A rack-carrying robot's chassis needs an upright side member on its right, standing on a base plate at z 30 mm with its inner face at y −232; x runs forward from the robot's centre, z up from the floor. An 80 mm square wheel motor crosses at x 0, z 90 to 110, cables cross near x −400, −306 and −180 and later ones may cross at 280, M12 switches screw in at (65, 123) and (135, 161), a cable trough at (±95, 222), a castor sweeps through at x 385 up to about z 80, an upright lift guide bolts on at x −88 with four M8 screws and two 8 mm dowels and pushes forward with 8 kN, and covers rest at y −280: at z 245 for x −95, 95 and 305, and at z 207 for x −452. It bears up to 1.2 kN m of bending and has ribs and seats welded on; 1,500 a year.

Everything here is either a hole in an upright sheet or a small shelf beside it, so I cut one blank from 5 mm S355 and bend the shelves out of it. Four fingers, 30 mm wide, fold outward at 10 mm inside radius and are tapped M5 for the covers. That saves four welded brackets.

The body is 155 mm high. The motor window is 96 x 118 mm and leaves a 29 mm strip above it, the weakest place. Bending puts 1,200 N m / 0.142 m = 8.5 kN into that strip, or 58 MPa. Shear across the window adds more at its corners, where I estimate up to 270 MPa in all, so they have 12 mm radii and need a load test.

Cable windows have 10 mm corners, and an arch lets the castor swivel. Guide screws and dowels go straight through the sheet, so the dowels take the 8 kN.

CAD program (build123d, mm):

```python
"""Right web."""

from functools import cache
from math import asin, cos, degrees, radians, sin
from build123d import *

WALL = 3
SKIRT_TOP = 68
SHOULDER_Z = 210
HOOD_Z = 253
COVER_SCREW_X, TAIL_SCREW_X, COVER_SCREW_Y, DIMPLE_DEPTH = (95, 305), 452, 280, 5
WHEEL_R = 100
PLATE = 5
BASE_Z = 30
SEAT_T = 8
SEAT_Z = BASE_Z + SEAT_T
WEB_Y, WEB_X, WEB_TOP, FINGER_BEND_R = 232, 486, 185, 10
FINGER_W, FINGER_TOP, TAIL_TOP, FINGER_END = 30, HOOD_Z - DIMPLE_DEPTH - WALL, SHOULDER_Z - WALL, COVER_SCREW_Y + 12
CASTOR_ARCH = (64, 70)
CASTOR_H = 110
FRONT_CASTOR_X = 385
BLOCK_H = 24
PIVOT_Z = SEAT_Z + BLOCK_H
STROKE = 60
LINK = 100
LINK_RISE = 68
LIFT_X = (-115, 145)
CRANK_X = -286
CRANK_Z = 108
ROLLER_X = -88
RAIL_HOLES = 52
RAIL_SCREW_Z = (118, 170)
RAIL_DOWEL, RAIL_DOWEL_Z = 8, sum(RAIL_SCREW_Z) / 2
WEB_WINDOW, WEB_WINDOW_AT, WEB_PORT, WEB_PORTS = (92, 92, 10), (CRANK_X, CRANK_Z), (76, 62, 10), ((-180, 125), (280, 130))
TAIL_PORT, TAIL_PORT_AT = (56, 40, 10), (-400, 144)
TROUGH_SCREW_Z = 222
TRAY_X = -325
SWITCH_LEAD = 5.5  # degrees past each end of the links' swing: the knee shaft trips a lift switch in the last 3 mm of stroke
CLEAR = {3: 3.4, 4: 4.5, 5: 5.5, 6: 6.6, 8: 9, 10: 11}
FAR = 2000


def polar(r, angle, x=0, y=0):
    return (x + r * cos(radians(angle)), y + r * sin(radians(angle)))


def grid(dx, dy, x=0, y=0):
    """The corners of a rectangle about (x, y); two points if one side is 0."""
    return [(x + u, y + v) for u in sorted({-dx / 2, dx / 2}) for v in sorted({-dy / 2, dy / 2})]


TROUGH_SCREWS = grid(2 * COVER_SCREW_X[0], 0, 0, TROUGH_SCREW_Z)
RAIL_SCREWS = [p for z in RAIL_SCREW_Z for p in grid(RAIL_HOLES, 0, ROLLER_X, z)]
RAIL_DOWELS = grid(RAIL_HOLES, 0, ROLLER_X, RAIL_DOWEL_Z)
LIFT_SWITCHES = [polar(LINK, 180 - degrees(asin(rise / LINK)) + lead, LIFT_X[1], PIVOT_Z) for rise, lead in ((LINK_RISE, SWITCH_LEAD), (LINK_RISE + STROKE / 2, -SWITCH_LEAD))]


def rounded(points):
    """A face through corners (x, y) or (x, y, radius)."""
    area = sum(a[0] * b[1] - b[0] * a[1] for a, b in zip(points, points[1:] + points[:1]))
    with BuildSketch() as shape:
        Polygon(*[p[:2] for p in (points if area > 0 else points[::-1])], align=None)
        for x, y, *radius in points:
            if radius:
                fillet(shape.vertices().sort_by_distance((x, y, 0))[0], radius[0])
    return shape.sketch


def folded(points, thickness, radius=None):
    """The section of a bent sheet whose middle runs through the points; the inside radius is one thickness unless given."""
    with BuildSketch() as section:
        with BuildLine():
            FilletPolyline(*points, radius=(radius or thickness) + thickness / 2)
        trace(line_width=thickness)
    return section.sketch


FINGERS = (-COVER_SCREW_X[0], *COVER_SCREW_X)
FINGER_SCREWS = [(x, COVER_SCREW_Y - WEB_Y, FINGER_TOP) for x in FINGERS] + [(-TAIL_SCREW_X, COVER_SCREW_Y - WEB_Y, TAIL_TOP)]


def finger_fold(top):
    return [(PLATE / 2, 0), (PLATE / 2, top - PLATE / 2), (FINGER_END - WEB_Y, top - PLATE / 2)]


def web_side(finger_top, tail_top):
    """A web in (x, z): three fingers carry the hoods, and a lower one the rear shell's tail; windows pass the motors and the cables."""
    back, front = [-TAIL_SCREW_X + s * FINGER_W / 2 for s in (-1, 1)]
    top = [(-WEB_X, CASTOR_H + 20, 6), (back, WEB_TOP - 25, 20), (back, tail_top), (front, tail_top), (front, WEB_TOP, 6)]
    for x in FINGERS:
        top += [(x - FINGER_W / 2, WEB_TOP, 6), (x - FINGER_W / 2, finger_top), (x + FINGER_W / 2, finger_top), (x + FINGER_W / 2, WEB_TOP, 6)]
    with BuildSketch() as side:
        add(rounded([(-WEB_X, BASE_Z), *top, (WEB_X, SKIRT_TOP, 6), (WEB_X, BASE_Z)]))
        with Locations((0, WHEEL_R - 3)):
            RectangleRounded(96, 118, 12, mode=Mode.SUBTRACT)
        for size, points in ((WEB_WINDOW, [WEB_WINDOW_AT]), (WEB_PORT, WEB_PORTS), (TAIL_PORT, [TAIL_PORT_AT])):
            with Locations(*points):
                RectangleRounded(*size, mode=Mode.SUBTRACT)
        with Locations((FRONT_CASTOR_X, BASE_Z)):  # the front castor swivels past here
            SlotOverall(2 * CASTOR_ARCH[1], CASTOR_ARCH[0], rotation=90, mode=Mode.SUBTRACT)
    return side.sketch


@cache
def make_left_web():
    """Its inner face is y = 0."""
    with BuildPart() as web:
        for top, way in ((FINGER_TOP, 1), (TAIL_TOP, -1)):
            with BuildSketch(Plane.YZ.offset(TRAY_X)):
                add(folded(finger_fold(top), PLATE, FINGER_BEND_R))
            extrude(amount=FAR, dir=(way, 0, 0))
        with BuildSketch(Plane.XZ):
            add(web_side(FINGER_TOP + 1, TAIL_TOP + 1))
        extrude(amount=100, both=True, mode=Mode.INTERSECT)
        with Locations(*FINGER_SCREWS):
            Hole(2.5, 10)
        with BuildSketch(Plane.XZ):
            with Locations(*TROUGH_SCREWS):
                Circle(2)
            with Locations(*RAIL_SCREWS):
                Circle(CLEAR[8] / 2)
            with Locations(*RAIL_DOWELS):
                Circle(RAIL_DOWEL / 2)
            with Locations(*LIFT_SWITCHES):  # M12 x 1
                Circle(6)
        extrude(amount=-PLATE, mode=Mode.SUBTRACT)
    return web.part


with BuildPart() as web:
    add(make_left_web())
    mirror(about=Plane.XZ, mode=Mode.REPLACE)

result = web.part
```
